In a hand-closed heat press, this part holds the lever's pivot and guides the plunger that pushes the hot plate down. Positions are from the pivot; the plunger's axis runs vertically through it.

- **Arm:** a vertical pad 28 mm behind, 62 mm wide and 58 mm high, centred 49 mm below. Four M8 threaded holes lie on a 42 mm square about its centre.
- **Lever:** 7.94 mm thick, 16 mm wide, with a 1 mm wave washer each side. Its 22 mm crank swings from 6° behind top centre, over the front, to 2.6° behind bottom centre, and needs a stop at both ends.
- **Pivot pin:** 7 mm journal, 5.5 mm riveted tail, head 2 mm high with 0.3 mm of air under it.
- **Links:** one each side; when open they pass the pivot with 11.8 mm free from the centre plane. Their eyes come down to 73.5 mm below.
- **Plunger:** 15.875 mm round; a plate on it rises to 121 mm below.
- Load: 3.5 kN upward at the pivot.
- 20,000 a year.

Pivot and plunger must share one axis under 3.5 kN, so I make both seats in one ductile-iron casting. It parts on its centre plane, with draft to both sides. Pad, slot and bores are then machined.

The ear is 17.5 mm wide. With the pin's head it reaches 11.05 mm from the centre plane, inside the links. A 9.94 mm slot takes lever and washers. Its floor, 9 mm behind the pivot, meets the lever's 8 mm half-width at both ends of the swing, so one face makes both stops. One cheek is bored 7.1 mm and the other 5.6 mm. The pin's shoulder seats on the second, and riveting leaves the lever free.

The guide is bored 16 mm and runs from 82 to 112 mm below, clear of links and plate. The flange has spot faces for four M8 bolts.

The corner of the slot is the weak place: I estimate 340 MPa there, 6% above the 320 MPa at which EN-GJS-500-7 yields. So I cast the part in EN-GJS-700-2, which yields at 420 MPa and puts the corner 19% below that. This iron is harder, so pad, slot and bores take longer to machine. The corner's strength is still to be proved by loading.

The model, in CadQuery:

```python
"""Clamp bracket, cast in EN-GJS-700-2 for the stress at the slot's corner."""

from math import cos, radians, tan
import cadquery as cq

PAD_Y = 28
CRANK = 22
LEAN = 6
LEVER_W = 16
LEVER_T = 7.94
EAR_W, EAR_R, STOP_Y, SEAT_Y = 17.5, 7.5, 9, 22
WAVE_H = 1
SLOT_W = LEVER_T + 2 * WAVE_H
GUIDE_TOP, GUIDE_L, GUIDE_D, GUIDE_BORE = -82, 30, 24, 16
MOUNT_W, MOUNT_H, MOUNT_Z, MOUNT_PITCH = 62, 58, -49, 42
MOUNT_BOLTS = [(s * MOUNT_PITCH / 2, MOUNT_Z + t * MOUNT_PITCH / 2) for t in (-1, 1) for s in (-1, 1)]
PIN_D = 7
TAIL_D = 5.5
PIN_PLAY = 0.1
STOP_Z = (STOP_Y - LEVER_W / 2 / cos(radians(LEAN))) / tan(radians(LEAN))


def drafted(outline, width, draft, edge=0):
    """A (y, z) outline, drawn out to both sides of the parting x = 0."""
    piece = cq.Workplane("YZ").placeSketch(outline).extrude(width / 2, taper=draft)
    if edge:
        piece = piece.faces(">X").edges().fillet(edge)
    return piece.mirror("YZ", union=True)


def rounded(*corners):
    """A closed outline through (x, y) or (x, y, radius) corners."""
    points = [c[:2] for c in corners]
    outline = cq.Sketch().polygon(points + points[:1])
    for x, y, r in (c for c in corners if len(c) == 3):
        outline = outline.vertices(cq.NearestToPointSelector((x, y, 0))).fillet(r).reset()
    return outline


def bracket_flange():
    x, z = MOUNT_W / 2, MOUNT_H / 2
    outline = rounded((0, -z - 0.4), (x, 0.4 - z, 5), (x, z - 0.4, 5), (0, z + 0.4), (-x, z - 0.4, 5), (-x, 0.4 - z, 5))
    flange = cq.Workplane("XZ", origin=(0, SEAT_Y - 2, MOUNT_Z)).placeSketch(outline).extrude(-12)
    faces = rounded((SEAT_Y - 1.5, 0), (SEAT_Y - 1.5, -100), (PAD_Y + 2, -100), (PAD_Y + 2, 0))
    return flange.intersect(drafted(faces, MOUNT_W + 2, 1.2))


def bracket_casting():
    low, foot = MOUNT_Z - MOUNT_H / 2, GUIDE_TOP - GUIDE_L
    ear = rounded((-EAR_R, -EAR_R, EAR_R - 0.1), (10.5, -EAR_R - 0.5, 8), (10.5, low), (24, low), (25, 0, 14),
                  (STOP_Y + 1.5, STOP_Z), (STOP_Y - 1, STOP_Z), (-EAR_R, EAR_R - 1, EAR_R - 1.5))
    web = rounded((10.5, low + 4), (10.5, GUIDE_TOP - 2), (4, GUIDE_TOP - 2), (4, foot + 2), (11, foot + 2), (24, low + 4))
    rib = rounded((STOP_Y - 1.5, -CRANK - 6), (14, -CRANK - 6), (14, 5 - CRANK), (STOP_Y - 1.5, 5 - CRANK))
    barrel = (
        cq.Workplane("XZ")
        .moveTo(GUIDE_D / 2 - 1.2, foot + 0.3)
        .threePointArc((GUIDE_D / 2, foot + GUIDE_L / 2), (GUIDE_D / 2 - 0.8, GUIDE_TOP - 0.3))
        .lineTo(0, GUIDE_TOP)
        .lineTo(0, foot)
        .close()
        .revolve(360, (0, 0, 0), (0, 1, 0))
    )
    return (
        drafted(ear, EAR_W, 1.5, 2.5)
        .union(drafted(web, 10, 1.5))
        .union(drafted(rib, 7, 1.5))
        .union(bracket_flange())
        .union(barrel)
    )


pad_cut = cq.Workplane("XZ", origin=(0, PAD_Y, MOUNT_Z)).rect(2 * MOUNT_W, 2 * MOUNT_H).extrude(-10)
slot = cq.Workplane("XY", origin=(0, STOP_Y - 20, -10)).box(SLOT_W, 20, 44, centered=(True, False, True))
guide_bore = cq.Workplane("XY", origin=(0, 0, GUIDE_TOP + 1)).circle(GUIDE_BORE / 2).extrude(-(GUIDE_L + 2))

bracket = bracket_casting().cut(pad_cut).cut(slot).cut(guide_bore)
bracket = (
    bracket.copyWorkplane(cq.Workplane("YZ", origin=(EAR_W / 2, 0, 0)))
    .pushPoints([(0, 0)])
    .cboreHole(TAIL_D + PIN_PLAY, PIN_D + PIN_PLAY, EAR_W / 2)
)
bracket = (
    bracket.copyWorkplane(cq.Workplane("XZ", origin=(0, SEAT_Y - 2, 0)))
    .pushPoints(MOUNT_BOLTS)
    .cboreHole(9, 18, 2, 12)
)

result = bracket
```
